Four of these hold a servo motor together, pulling its rear bracket, housing and front bracket into one stack with about 2 kN each. From the seat in the rear bracket, the way forward is a 3.4 mm hole, then a 3.5 mm one through the housing; an M3 thread in the aluminium front bracket starts at 67.5 mm and is 6.3 mm deep. Above the seat there is 3.5 mm of height, and the nearest wall is 4 mm from the screw's axis. The aluminium stack warms from 20 to about 100 C in use. Yearly need: 200,000.

Heat decides the strength. Aluminium outgrows steel by 11 x 10⁻⁶ x 80 x 67.5 = 0.06 mm, and a 3 mm steel shank that long takes up about 21 kN/mm, so the load climbs by up to 1.3 kN. The total of 3.3 kN on the thread's 5.03 mm² is 656 MPa. Class 8.8 would be at its yield, so I use 23MnB4 tempered to 10.9.

At 200,000 a year it is cold-headed and the thread rolled, then blackened. The length under the head is 73 mm, which puts 5.5 mm of thread into the aluminium and stops short of the thread's end. Only the last 12 mm is threaded; the rest is plain 3 mm shank, which is stronger than a threaded one. The head is 5.5 mm across and 3 mm high, so it fits the pocket, and a 2.5 mm hexagon socket drives it from above where no spanner could turn. Its rim is knurled.

The model, in FreeCAD:

```python
"""Tie screw."""

import math

import FreeCAD as App
import Part
from FreeCAD import Vector

LEAD_IN = 0.3
TIE_L = 73
TIE_HEAD, TIE_KEY, TIE_SOCKET, TIE_ROLLED = (5.5, 3), 2.5, 1.6, 12  # head to ISO 4762
TIE_RIDGES, TIE_KNURL = 30, 0.08
Z = Vector(0, 0, 1)


def half_section(*points):
    """A half section through (radius, z) points, to be revolved about z."""
    corners = [Vector(r, 0, z) for r, z in points]
    return Part.Face(Part.makePolygon(corners + corners[:1]))


def tie_profile(thread_d=3):
    """The tie screw's outside as (radius, z), from its tip. Origin: the underside of its head."""
    head, high = TIE_HEAD[0] / 2, TIE_HEAD[1]
    return [(0, -TIE_L), (1.15, -TIE_L), (thread_d / 2, LEAD_IN - TIE_L), (thread_d / 2, TIE_ROLLED - TIE_L), (1.5, TIE_ROLLED + 0.5 - TIE_L), (1.5, -0.15), (1.65, 0),
            (head - 0.15, 0), (head, 0.15), (head, high - LEAD_IN), (head - LEAD_IN, high), (0, high)]


screw = half_section(*tie_profile()).revolve(Vector(0, 0, 0), Z, 360).removeSplitter()

key_r = TIE_KEY / 2 / math.cos(math.pi / 6)  # to a corner of the hexagon
corners = [Vector(key_r * math.cos(i * math.pi / 3), key_r * math.sin(i * math.pi / 3), TIE_HEAD[1]) for i in range(6)]
socket = Part.Face(Part.makePolygon(corners + corners[:1])).extrude(Vector(0, 0, -TIE_SOCKET))
screw = screw.cut(socket)

groove = Part.makeCylinder(0.15, TIE_HEAD[1], Vector(TIE_HEAD[0] / 2 + 0.15 - TIE_KNURL, 0, 0))
result = screw.cut([groove.rotated(Vector(0, 0, 0), Z, i * 360 / TIE_RIDGES) for i in range(TIE_RIDGES)])
Part.show(result)
```
